- Sits between motor and strain wave reducer in a robot joint. It carries the rotor's front bearing and keeps the reducer's grease out of the motor.
- Datum: the housing's seat face, z towards the motor.
- Housing: 85 mm bore behind the seat; twelve M4 screws on a 102 mm circle clamp reducer and plate to it.
- Reducer: flange 110 mm across and 3 mm thick, face at z = −5, with a centring bore of 90 mm, 2.4 mm deep, which ends on a flexing wall of 0.6 mm. The flange's last 1.2 mm, wall included, must stay free. Inside the reducer, 61 mm across is free as far as the wave generator at z = −29.
- Bearing 30 × 42 × 7, from z = −5 to 2. Shaft seal 30 × 42 × 7 in front of it.
- The wave generator is rigid on the shaft: its bore, the reducer and the bearing must run true within about 0.02 mm.
- A spring pushes the bearing forward with 215 N.
- An O-ring of 1 mm cord seals the reducer's face.
- 6,000 a year.

Running true is the whole task, so both registers and the bearing seat are turned in one chucking. I use 6061: it is light, cuts fast and matches an aluminium housing as it warms.

The registers are 90 and 85 mm across with 0.006 mm of play, and are paired with their bores by gauge. The one in the reducer is 1.8 mm long, which leaves the 1.2 mm for the flexing wall. The other is 2 mm long.

The disc is 5 mm thick and 110 mm across, as the reducer's flange. Twelve plain 4.5 mm holes let the reducer's own screws clamp it, so it needs none of its own.

Bearing and seal share a 42 mm bore, parted by a lip 1.5 mm thick. The lip takes the 215 N at 215 / (π × 42 × 1.5) = 1.1 MPa. A boss with a 3 mm wall carries the seal forward into the reducer, where there is room. The O-ring's groove, 0.8 mm deep, lies inside the screw circle, so grease can't reach the holes.

CAD program (build123d, mm):

```python
"""Large front plate. The housing's seat face, the brief's z = 0, lies at z = -29 here; z points to the motor in both."""

import math
from functools import cache
from build123d import *

SHOULDER_OFFSET = 140.5  # J1 to the upper arm
WRIST_OFFSET = 102.5  # forearm to J5, and J4 to J6
CLEAR = {3: 3.4, 4: 4.5, 5: 5.5, 6: 6.6, 8: 9}
LEAD_IN = 0.4  # chamfer on bores, spigots and shaft ends
REGISTER = 0.003  # off the radius of the registers, as play
MODULE = dict(
    name=("Large", "Small"),
    r=(59.5, 39),  # barrel
    end=(-64.5, -49),  # its output end
    port_r=(57.5, 37),
    port=(67, 45.5),  # face of the side port
    reach=(SHOULDER_OFFSET, WRIST_OFFSET),  # to the axis of the next module
    blend=(5, 4),  # between barrel and port
    relief=(0.8, 0.8),  # arched recess on each flank
    arch=(((-0.88, 0), (-0.66, 0.33), (-0.2, 0.5), (0.4, 0.3), (0.88, 0)), ((-1.15, 0), (-1, 0.15), (-0.58, 0.3), (0, 0.52), (0.42, 0.6), (0.78, 0.4), (0.88, 0))),  # its outline, in barrel radii
    arch_foot=(4, -4),  # from the output end: the large one leaves a bead, the small one runs out and round the back
    skirt=(45, 30),  # sloping edge of the cap, on the axis
    rim=(46.5, 31),  # sloping rim under it
    top=(81, 58),  # face of the cap
    cap_edge=(7, 3.5),
    bay=(55.5, 35.5),  # inside radius
    sleeve=(47, 28.5),  # outside radius of the motor sleeve
    rib_angles=((30, 90, 150, 210, 270, 330), (45, 135, 225, 315)),  # sleeve to wall
    rib=(9, 7),
    m=(4, 3),  # thread of coupling, reducer and plate screws
    couple_r=(50, 31.5),
    couple_angles=(tuple(90 * k + s for k in range(4) for s in (15, 75)), tuple(22.5 + 45 * k for k in range(8))),
    couple_screw=(12, 10),
    twist=(10, 12),  # of the keyhole coupling
    spigot=(45, 27.5),
    locating_screw=(12, 10),
    locating_seat=(55.5, 35.5),  # radius under its head
    flange_r=(56.5, 36.5),  # also the land on the housing
    flange_rim=(4.5, 3),
    flange_web=(5.5, 4),
    gear_size=(25, 14),  # hat-type strain wave reducer
    ratio=(121, 101),
    gear_r=(55, 35),
    gear_bolt_r=(51, 32),
    gear_bolts=(12, 8),
    gear_screw=(35, 25),
    spline_r=(42.5, 25),
    spline_w=(10, 6),
    spline_bolt_r=(38.5, 22),
    spline_screw=(25, 16),
    teeth_r=(31.75, 17.8),
    race_r=(44, 26.5),  # crossed roller bearing
    race_w=(18, 13),
    race_step=(3, 2),  # its inner ring stands out so far
    brim=(3, 2.5),  # flexspline's brim
    brim_r=(45, 28),  # its centring bore
    front_t=(5, 3.5),  # front plate
    rear_t=(7, 5),  # rear plate
    rear_bolt_r=(50.5, 31),
    rear_screw=(16, 12),
    stator_r=(42.5, 25),
    stack=(23, 14),
    coil=(5.5, 4),  # end windings
    slots=(18, 12),
    poles=(20, 14),
    gap_r=(31.5, 17.5),  # stator bore
    rotor_r=(25.5, 13),  # rotor bore
    shaft_r=(15, 8.5),  # bearing bore
    nose_r=(13, 7.5),  # seat of the wave generator
    nose_shoulder=(0.8, 0.5),
    tail_r=(13, 8),  # seat of the brake hub, and outside of the inner seal
    press=(0.04, 0.03),  # interference of both seats
    shaft_bore=(11, 6.5),
    bearing_r=(21, 13),  # also the seal's
    bearing_w=(7, 5),  # also the seal's
    tube_r=(10, 6),  # wire tube
    tube_bore=(8, 4.25),
    mouth=(8, 5),  # its bore at the output flange, where the small one takes a bush
    tube_flange=((19, 3), (13.5, 2)),  # radius and thickness
    tube_bolt_r=(15.5, 10.5),
    tube_screw=(8, 6),  # M3 with button heads, which leave the wires no edge
    tail_bearing_r=(13.5, 9),  # 6704 and 6701, between brake hub and wire tube
    inner_seal_w=(4, 3),
    gear_seals=((34, 47, 10.5), (19.2, 29.2, 6.5)),  # radii of the O-rings on the reducer's two faces, inside its screws, and round the wire tube
    hub_r=(17.5, 11),  # brake hub under the star
    hub_flange=(23, 14),  # also the friction discs and pressure rings
    clip=((16.5, 1.5), (10.5, 1.2)),  # DIN 471: groove radius and thickness
    bearing_spring=((4, 0.8, 0.65), (3, 0.5, 0.55)),  # wave washer: waves, thickness, squeeze; 215 and 70 N hold the rotor against the wave generator's thrust
    brake_spring=((3, 0.6, 0.75), (3, 0.35, 0.7)),  # 115 and 46 N
    knob=(28, 21),  # length of the release knob, which stands above the cable bracket
    star_arm=(12.5, 6.5),  # the arms that strike the brake pin taper from this width at the hub
    star_root=(10, 5),  # their blend into the star's ring
    pin_r=(34, 21.5),  # brake pin from the axis
    brake_angle=(112, 98),  # the motor leads leave at minus this
    ring_r=(19, 14.5),  # encoder rings of 32 pole pairs
    pole=(1.5, 1.28),  # their pole width
    board_bore=(10.2, 7),
    board_angles=((75, 195, 285, 345), (20, 150, 282)),  # the board's own standoffs
    post_r=(49, 30.5),  # standoffs and cap screws
    post_angles=((45, 135, 225, 315), (60, 180, 300)),
    posts=((40, 15), (35, 8)),  # under the cable bracket and the cap; they pass the board without touching it
    way_w=(12, 9),  # notch for the wires from the port
    brake_way=(96, 124),  # angle of the board's notch for the brake leads
    sockets=(dict(J1=(32, -16, 90), J2=(-32, -16, 90), J3=(37, 16, 0), J4=(-32, 16, 0), J5=(13.5, -30, 0), J6=(4, 37, 0), J7=(-6, -48, 90)),
             dict(J1=(20, -11, 90), J2=(-22, -9, 295), J3=(21, 12, 0), J4=(-22, 8, 0), J5=(3, -21.5, 90), J6=(-11, 17, 0), J7=(10, -18, 90))),  # x, y, heading
    grommet=((7.5, 10, 12.5), (4, 6, 8)),  # radius of its bore, its hole and its flanges
    sliding_t=(1.2, 0.8),  # sliding ring
    band_t=(1.8, 1.7),  # seam band
    band_stretch=(1.15, 0.75),  # it is moulded 2 % under size
    bundle_r=(2, 2),  # a wire set
    tie_r=((20, 28), (15.5,)),  # ties on the cable bracket's arm, at the end of the slack loops
    lead_in=(20, 15),  # where the wires come down in front of a terminal
    tails=(dict(port=(75, 55), tube=(48, 28), leads=(42, 41, 22, 50)), dict(port=(55, 45), tube=(55, 26), leads=(37, 34, 28, 42))),  # free lengths: power and bus; winding, phases, thermistor and brake
    amps=((9, 15), (3, 5.5)),  # in a phase: the most without end, and the drive's limit, which gives the peak torque
    rated=(87, 10),  # N m, the reducer's for its full life at 2000 rpm
    peak=(207, 34),
    speed=(150, 180),  # degrees a second
)
SEAM_LAP = 1.8
SEAM_PLAY = 0.2
GEAR_GROOVE = (1.5, 0.8)
SEAT_RING = 11  # wall that carries the reducer
PILOT = 2  # centring steps
DIAPHRAGM_ROOM = 1.2  # of the flexspline's brim, which the front plate's register leaves free
WAVE_TRAVEL = 0.3  # what a fitted wave washer has left until it is flat
LINING_T = 0.5
PRESSURE_T = 1
STAR_T = 1
ENCODER_T, ENCODER_GAP, ENCODER_HUB = 2.5, 1.4, 5  # the gap includes the reading chip
ENCODER_LIP = 1
TUBE_STEP = 0.5
TAIL_BEARING_W = 4
BOARD_T = 1.6
BOARD_POST = 20
BRACKET_T = 1.5


class Module:
    """One column of MODULE, and the heights that follow from it, from the output to the cap."""

    def __init__(j, column):
        vars(j).update({key: pair[column] for key, pair in MODULE.items()})
        j.mate = j.port - j.reach  # coupling face of the output flange
        j.tube_foot = j.mate - j.tube_flange[1]
        j.spline = j.mate + j.flange_web
        j.race = j.spline + j.spline_w + j.race_step
        j.front = j.race + j.race_w + j.brim
        j.gear_pilot = j.front - j.brim + DIAPHRAGM_ROOM
        j.seat = j.front + j.front_t
        j.floor = j.seat + SEAT_RING
        j.front_bearing = j.seat + PILOT - j.bearing_w
        j.seal = j.front_bearing - 1.5 - j.bearing_w
        j.stator = j.seat + PILOT + 1 + j.coil
        j.stator_end = j.stator + j.stack
        j.deck = j.stator_end + j.coil + 1 + PILOT
        j.rear = j.deck + j.rear_t
        j.rear_bearing = j.rear - 2 - j.bearing_spring[1] - WAVE_TRAVEL - j.bearing_w
        j.star = j.rear + 3
        j.pressure = j.star + STAR_T + LINING_T
        j.groove = j.pressure + 2 * PRESSURE_T + j.brake_spring[1] + WAVE_TRAVEL
        j.board = j.rear + BOARD_POST
        j.motor_ring = j.board - ENCODER_GAP - ENCODER_T
        j.hub_top = j.motor_ring + ENCODER_LIP
        j.tail_bearing = j.hub_top - 0.3 - TAIL_BEARING_W
        j.tail = j.tail_bearing - 0.5 - j.inner_seal_w
        j.output_ring = j.board + BOARD_T + ENCODER_GAP
        j.tube_end = j.output_ring + ENCODER_T + ENCODER_HUB - ENCODER_LIP
        j.tube_seat = j.tube_r - TUBE_STEP
        j.bracket = j.rear + j.posts[0]
        j.boss = j.bracket + BRACKET_T + j.posts[1]
        j.seam = j.end + SEAM_LAP - SEAM_PLAY
        j.plate_r = j.bay - 1
        j.way_r = (j.sleeve + j.bay) / 2  # the wires pass between sleeve and wall
        j.tab = j.way_r - j.bundle_r - 0.5
        j.washer_t = {3: 0.5, 4: 0.8}[j.m]
        j.gear_angles = tuple((k + 0.5) * 360 / j.gear_bolts for k in range(j.gear_bolts))


LARGE = Module(0)
DOWN = (Align.CENTER, Align.CENTER, Align.MAX)


def polar(r, *angles):
    return [(r * math.cos(math.radians(a)), r * math.sin(math.radians(a))) for a in angles]


def level(z):
    return Plane.XY.offset(z)


def underside(z):
    """A face that looks down; x stays, y turns round."""
    return Plane((0, 0, z), x_dir=(1, 0, 0), z_dir=(0, 0, -1))


def broken(corners):
    """A half section of (r, z) corners, anticlockwise; a third number chamfers that corner."""
    points = []
    for before, corner, after in zip(corners[-1:] + corners, corners, corners[1:] + corners[:1]):
        if len(corner) == 2:
            points.append(corner)
            continue
        for other in (before, after):
            f = corner[2] / math.dist(corner[:2], other[:2])
            points.append((corner[0] + f * (other[0] - corner[0]), corner[1] + f * (other[1] - corner[1])))
    return points


def half_section(corners):
    with BuildSketch(Plane.XZ) as section:
        Polygon(*broken(corners), align=None)
    return section.sketch


def ring(inner, outer, low, high, edge=0):
    return [(r, z, edge) if edge and r else (r, z) for r, z in ((inner, low), (outer, low), (outer, high), (inner, high))]


def turned(corners):
    with BuildPart() as piece:
        revolve(half_section(corners), Axis.Z)
    return piece.part


def drill(plane, points, d, depth):
    with Locations(*[plane.location * Pos(*p) for p in points]):
        Cylinder(d / 2, depth, align=DOWN, mode=Mode.SUBTRACT)


def gear_groove(plane, r):
    width, depth = GEAR_GROOVE
    add(plane.location * turned(ring(r - width / 2, r + width / 2, -depth, 0)), mode=Mode.SUBTRACT)


def front_plate_section(j):
    boss, lip, pilot, back = j.bearing_r + 3, j.bearing_r - 1.5, j.gear_pilot, j.seat + PILOT
    return [(j.bearing_r, j.seal, LEAD_IN), (boss, j.seal, LEAD_IN), (boss, pilot), (j.brim_r - REGISTER, pilot, 0.3), (j.brim_r - REGISTER, j.front), (j.gear_r, j.front), (j.gear_r, j.seat, LEAD_IN),
            (j.stator_r - REGISTER, j.seat), (j.stator_r - REGISTER, back, LEAD_IN), (j.bearing_r, back, LEAD_IN), (j.bearing_r, j.front_bearing), (lip, j.front_bearing),
            (lip, j.seal + j.bearing_w), (j.bearing_r, j.seal + j.bearing_w)]


@cache
def make_front_plate(j):
    with BuildPart() as plate:
        revolve(half_section(front_plate_section(j)), Axis.Z)
        drill(level(j.seat), polar(j.gear_bolt_r, *j.gear_angles), CLEAR[j.m], j.front_t)
        gear_groove(underside(j.front), j.gear_seals[1])
    return plate.part


result = make_front_plate(LARGE)
```
